Please design the lower half of a toy's reversing switch, 20,000 a year. Datum is the middle of its underside.

- Lid: 46 x 46 mm, meets the base at z = 8.75, and has 1.75 mm pilot holes at x, y = ±18.7.
- Below: an octagonal socket with its corners on x and y, 12.6 across flats at its mouth, 8.5 deep, tapering 0.6 degrees a side.
- Sides: ports of that size along ±x at z = 8.75, ending at 33.5, with a 9.6 mm bore. The base forms their lower halves. One carries a 55 g panel, centred 88 mm out.
- Board: 42 x 26 mm, underside at 9.4, with 1.8 mm holes at (±14, 11.1).
- Slider: moves 7 mm each way along x. Its underside is at 5.2. A keel at y = -14.2, 2 mm thick at z = 9.2 and tapering 0.6 degrees a side, reaches down to 3.8. A sprung nose at x = 4.6 presses toward -y from behind the keel. Its neck, 12 wide and 2.2 thick, leaves through the front at z = 8.1.

It should click in three places.

ABS suits a handled case, and one injection mould parted at the seam forms the half ports and the slider's slot without slides.

The tray has 1.5 mm walls, thinned to 1.15 behind the shallow recess in its front. Under it stands the octagonal port for the socket below.

Three rails 1.2 mm thick carry the slider at 5.2. The front one and a 2 mm rail behind the keel guide it with 0.18 mm on each side, of which 0.08 comes from the draft of rails and keel. The rear rail stands higher, to 7.0, and has three V notches 7 mm apart and 0.75 deep. The slider's nose clicks into these for on, off and reverse.

Ledges carry the board. Two 1.6 mm pegs place it within 0.1 mm, so that its contacts line up.

Four screws rise from below through the corner posts into the lid's pilot holes, with their heads sunk 2 mm. Small tongues inside the rim locate the lid. Up to the seam, tongues and ledges join the base's own wall, as slits of less than 0.1 mm behind them would be too thin for the mould's steel. Above it both stand 0.1 mm clear of the lid's wall, as two mouldings can't hold a gap of 0.02 mm over 43 mm. The front slot is 32 wide, against the 26 that the neck sweeps.

CAD program (build123d, mm):

```python
"""Switch base."""

from math import radians, tan
from build123d import *

PITCH = 68
JOINT = PITCH / 2  # from the middle of the box to the plane where two ports meet
PORT_AF, PORT_BORE = 12.6, 9.6  # octagon across flats at a socket's mouth; port and socket share one slight taper
FIT = 0.1  # clearance of tongues and ledges from the lid's wall
STOP_RING = 1  # between the two sockets of a sleeve
SLEEVE_L = 18
SOCKET_DEPTH = (SLEEVE_L - STOP_RING) / 2
PORT_END = JOINT - STOP_RING / 2
WALL, DRAFT, RIB_DRAFT, LEAD = 1.5, 1, 0.6, 0.4
PLAY = 0.2  # running clearance and end play
LIP_W = 1.1
JACK_L = 6.5
BOX_W, BOX_H, BOX_R = 46, 17.5, 1.5
BOX_SEAM, BOX_IN = BOX_H / 2, BOX_W / 2 - WALL
FRONT_RECESS_W, FRONT_RECESS = 34, 0.4
SCREW_AT = 18.7
SCREW_D = 2.2
SCREW_HEAD_D = 4.2
SCREW_SEAT = 2
SCREW_BOSS = 4.6
BOARD_T = 1.6
LEDGE_Y = 11.6
LEDGE_L = 4.4
RIB_T = 1.2
TONGUE_Y = 14.6
BOARD_PEGS = [(x, 11.1) for x in (14, -14)]  # they place the board, so that its contacts line up
BOARD_PEG_D, BOARD_POST_D = 1.6, 2.4
BOARD_TOP = BOX_H - JACK_L
BOARD_Z = BOARD_TOP - BOARD_T
THROW = 7
SLOT_L = 32
TONGUE_T = 2.2
SLIDER_LOW = 5.2
SLIDER_FLOOR = 7.2
SLIDER_L = 2 * (SCREW_AT - SCREW_BOSS / 2 - THROW)  # it stops against the front corner posts
KEEL_Y, KEEL_T, KEEL_LOW = -14.2, 2, 3.8
SLIDER_TOP = BOARD_Z - PLAY
KNOB_Z = SLIDER_TOP - TONGUE_T / 2
TRACK_Y = 2.4
RAILS_Y = [TRACK_Y, -TRACK_Y, KEEL_Y - (KEEL_T + RIB_T + PLAY) / 2]
RACK_T, RACK_TOP, RACK_NOTCH, RACK_FLANK = 2, SLIDER_FLOOR - PLAY, 0.75, 40  # the keel's rear rail, notched for on, off and reverse
RACK_FACE = KEEL_Y + (KEEL_T + PLAY) / 2 + RACK_T
LEAF_L = 12
STRUT_W = 2
LEAF_ROOT = STRUT_W - SLIDER_L / 2
NUB_X = LEAF_ROOT + LEAF_L
LEAN, TAPER = tan(radians(DRAFT)), 2 * tan(radians(RIB_DRAFT))  # a side, and on a diameter


def level(z):
    return Plane.XY.offset(z)


def tapered(d, z0, z1, draft=RIB_DRAFT):
    """A round boss or core along z, d across at z0 and narrower toward z1."""
    with BuildPart() as boss:
        with BuildSketch(level(z0)):
            Circle(d / 2)
        extrude(amount=z1 - z0, taper=draft)
    return boss.part


def slab(length, width, z0, z1, x=0, y=0, radius=0, draft=DRAFT):
    """A rib, pad or pocket along z, full size at z0 and smaller toward z1."""
    with BuildPart() as pad:
        with BuildSketch(level(z0)):
            with Locations((x, y)):
                RectangleRounded(length, width, radius) if radius else Rectangle(length, width)
        extrude(amount=z1 - z0, taper=draft)
    return pad.part


def spigot(d, root, tip, lead=LEAD, taper=0):
    """A round seat's mate along z, d across at its root, with a lead-in."""
    way, end = 1 if tip > root else -1, (d - taper * (abs(tip - root) - lead)) / 2
    with BuildPart() as peg:
        with BuildSketch(Plane.XZ):
            Polygon((0, root), (d / 2, root), (end, tip - way * lead), (end - lead, tip), (0, tip), align=None)
        revolve(axis=Axis.Z)
    return peg.part


def port(root, tip):
    """The kit's octagonal port along z, still solid, with its corners on the axes."""
    with BuildPart() as stub:
        with BuildSketch(level(root)):
            RegularPolygon((PORT_AF + TAPER * (abs(tip - root) - SOCKET_DEPTH)) / 2, 8, major_radius=False)
        extrude(amount=tip - root, taper=RIB_DRAFT)
        chamfer(stub.edges().group_by(Axis.Z)[-1 if tip > root else 0], LEAD)
    return stub.part


def vee(half_width, height):
    """A notch or point along z, with its tip at the origin and its sides rising toward +y."""
    with BuildSketch() as notch:
        Polygon((0, 0), (half_width, height), (-half_width, height), align=None)
    return notch.sketch


CORNERS = [(x * SCREW_AT, y * SCREW_AT) for x in (1, -1) for y in (1, -1)]


def switch_half(end):
    """What base and lid share: the tray from the seam to `end`, half ports, corner posts, ledges and the slot."""
    way = 1 if end > BOX_SEAM else -1
    floor, ledge = end - way * WALL, BOARD_TOP if way > 0 else BOARD_Z
    post = BOX_W / 2 - SCREW_AT + SCREW_BOSS / 2
    with BuildPart() as ports:
        for side in (1, -1):
            with Locations(Plane((0, 0, BOX_SEAM), x_dir=(0, 1, 0), z_dir=(side, 0, 0))):
                add(port(BOX_IN + WALL / 2, PORT_END + LEAN))
        add(slab(2 * PORT_END, BOX_W, BOX_SEAM, end), mode=Mode.INTERSECT)
    with BuildPart() as room:
        add(slab(2 * BOX_IN, 2 * BOX_IN, BOX_SEAM, floor))
        for x, y in CORNERS:
            add(slab(2 * post, 2 * post, floor, BOX_SEAM, x / SCREW_AT * BOX_W / 2, y / SCREW_AT * BOX_W / 2, SCREW_BOSS / 2, RIB_DRAFT), mode=Mode.SUBTRACT)
    with BuildPart() as half:
        add(slab(BOX_W, BOX_W, BOX_SEAM, end, radius=BOX_R))
        fillet(half.edges().group_by(Axis.Z)[-1 if way > 0 else 0], 0.8)
        add(slab(FRONT_RECESS_W, 2 * FRONT_RECESS + PLAY, end, BOX_SEAM, y=-BOX_W / 2), mode=Mode.SUBTRACT)
        add(ports.part)
        add(room.part, mode=Mode.SUBTRACT)
        for side in (1, -1):
            with BuildSketch(level(BOX_SEAM)):
                Polygon(*[(side * x, y) for x, y in ((BOX_W / 2 - PLAY, 0), (PITCH, 0), (PITCH, PORT_BORE / 2), (BOX_W / 2 + PLAY, PORT_BORE / 2))], align=None)
            revolve(axis=Axis((0, 0, BOX_SEAM), (1, 0, 0)), mode=Mode.SUBTRACT)
            for y in (LEDGE_Y, -LEDGE_Y):  # ledges run on into the wall, so that no slit parts them from it
                add(slab(LEDGE_L + WALL / 2, RIB_T, floor, ledge, side * (BOX_IN + WALL / 4 - LEDGE_L / 2), y, draft=RIB_DRAFT))
        with Locations((0, -BOX_W / 2, KNOB_Z)):
            Box(SLOT_L, 3 * WALL, TONGUE_T + 2 * PLAY, mode=Mode.SUBTRACT)
    return half.part


with BuildPart() as lid_room:  # what the lid's leaning wall and its clearance take above the seam
    add(slab(PITCH, PITCH, BOX_SEAM, BOX_SEAM + WALL))
    add(slab(2 * (BOX_IN - FIT), 2 * (BOX_IN - FIT), BOX_SEAM, BOX_SEAM + WALL), mode=Mode.SUBTRACT)

with BuildPart() as base:
    add(switch_half(0))
    for side in (1, -1):  # tongues that locate the lid, rooted in the wall
        add(slab(2 * LIP_W, 2 * LIP_W, BOX_SEAM + LIP_W, WALL / 2, side * LEDGE_Y, BOX_IN - LIP_W / 2, draft=-RIB_DRAFT))
        add(slab(2 * LIP_W, 2 * LIP_W, BOX_SEAM + LIP_W, WALL / 2, side * (BOX_IN - LIP_W / 2), TONGUE_Y, draft=-RIB_DRAFT))
    add(lid_room.part, mode=Mode.SUBTRACT)
    with Locations(*BOARD_PEGS):
        add(tapered(BOARD_POST_D, WALL, BOARD_Z - PLAY))
        add(spigot(BOARD_PEG_D, BOARD_Z - PLAY, BOARD_TOP + WALL))
    add(port(0, -SOCKET_DEPTH))
    add(tapered(PORT_BORE, -SOCKET_DEPTH, 0), mode=Mode.SUBTRACT)
    for y in RAILS_Y:
        add(slab(BOX_W - WALL, RIB_T, WALL, SLIDER_LOW, y=y, draft=RIB_DRAFT))
    add(slab(BOX_W - WALL, RACK_T, WALL, RACK_TOP, y=RACK_FACE - RACK_T / 2, draft=RIB_DRAFT))
    with BuildSketch(level(KEEL_LOW - PLAY)):
        with Locations((NUB_X, RACK_FACE - RACK_NOTCH)), GridLocations(THROW, 0, 3, 1):
            add(vee(RACK_T / tan(radians(RACK_FLANK)) / 2, RACK_T / 2))
    extrude(amount=RACK_TOP - KEEL_LOW + PLAY, taper=-RIB_DRAFT, mode=Mode.SUBTRACT)
    with Locations(*CORNERS):
        add(tapered(SCREW_HEAD_D + 2 * RIB_T, WALL / 2, SCREW_SEAT + WALL))
        add(tapered(SCREW_HEAD_D + 2 * PLAY, 0, SCREW_SEAT), mode=Mode.SUBTRACT)
        add(tapered(SCREW_D + 2 * PLAY, SCREW_SEAT, BOX_SEAM), mode=Mode.SUBTRACT)

result = base.part
```
